Two 17 x 40 x 12 ball bearings sit in one 40 mm housing bore, their inner rings held apart by a collar on the shaft, 22 mm across and 17.5 mm long. This part keeps the outer rings apart, so that both bearings share a thrust along the shaft of up to 5,100 N. It stands still, and 800 are needed a year.

Sharing depends first on length, then on how alike the two bearings' own clearances are. If this ring were longer or shorter than the collar, one bearing would take most of the thrust. Both faces are therefore ground parallel, and the length is matched to the collar's 17.5 mm.

The rest is a plain sleeve turned from C45 steel tube. At 39.8 mm outside it slides into the 40 mm bore without needing a fit. The 34 mm bore keeps it on the outer rings and 6 mm clear of the turning collar. Even if it carried the whole thrust, the stress would be 5,100 N / 336 mm² = 15 MPa, so it needs no hardening and shortens very little under load.

CAD program (FreeCAD, mm):

```python
"""Bearing spacer."""

import FreeCAD as App
import Part
from FreeCAD import Vector

OUT_BORE = 40
OUT_WIDTH = 12
BEARING_A = -88.5
BEARING_B = -59
SPACER_L, SPACER_BORE = BEARING_B - BEARING_A - OUT_WIDTH, 34  # ground as long as the shaft's collar, so that both bearings share the thrust along the shaft

outer = Part.makeCylinder(OUT_BORE / 2 - 0.1, SPACER_L)
bore = Part.makeCylinder(SPACER_BORE / 2, SPACER_L + 2, Vector(0, 0, -1))

result = outer.cut(bore)
Part.show(result)
```
